Two rollers with 3 mm bores, each 3.3 mm long, run on this pin in the forked end of an aluminium piston rod. From the rod's axis, the fork's cheeks reach from 3.4 to 5.2 mm on each side, with 3 mm holes; the front hole has a 90° countersink that opens to 4 mm. Each roller loads the pin with up to 94 N, 1.7 mm from the axis, and turns a little at every stroke. Nothing else comes within 10.7 mm of the axis along the pin. One person fits it from the front, bringing the rollers in one at a time, and it must come out again for service; 20,000 a year.

Each cheek's middle lies 4.3 mm from the axis, so the pin bends with 94 × (4.3 − 1.7) = 244 N mm. At 2.96 mm diameter that is 96 MPa. Stainless 420, hardened and ground, carries it and resists the rollers' wear. The play in the 3 mm holes is 0.04 mm.

A 3.5 mm head stops the pin at the front. It lies partly in the countersink and has a rounded end. At the back a groove of 2.3 mm diameter takes a standard E-ring, which one hand can fit and remove.

The groove reaches from 10.35 to 11 mm from the head and the rear cheek ends at 10.15 mm. The 0.6 mm ring stops against the groove's outer wall, so the pin has 11 − 0.6 − 10.15 = 0.25 mm of end play. The far end has a 0.3 mm chamfer to find each roller's bore as it is fed through.

Head, shank and groove are turned together from bar.

The part in CadQuery (millimetres):

```python
"""Centre pin: origin under its head, z toward the groove; the rod's axis crosses it at z = 4.95."""

import cadquery as cq

EDGE = 0.3  # chamfer of the far end
PIN_BORE = 3
PIN_D, PIN_L = PIN_BORE - 0.04, 12.1
PIN_HEAD_D, PIN_HEAD_L, PIN_HEAD_R = 3.5, 1.2, 0.8
PIN_GROOVE_Z, PIN_GROOVE_D, PIN_GROOVE_W = 10.35, 2.3, 0.65  # DIN 6799 size 2.3


def ring(inner_d, outer_d, z, width):
    """A ring about the z axis, from z upward."""
    return (
        cq.Workplane("XY", origin=(0, 0, z))
        .circle(outer_d / 2)
        .circle(inner_d / 2)
        .extrude(width)
    )


pin = (
    cq.Workplane("XY")
    .circle(PIN_HEAD_D / 2)
    .extrude(-PIN_HEAD_L)
    .faces("<Z")
    .edges()
    .fillet(PIN_HEAD_R)
    .faces(">Z")
    .workplane()
    .circle(PIN_D / 2)
    .extrude(PIN_L)
    .faces(">Z")
    .edges()
    .chamfer(EDGE)
    .cut(ring(PIN_GROOVE_D, PIN_BORE, PIN_GROOVE_Z, PIN_GROOVE_W))
)

result = pin
```
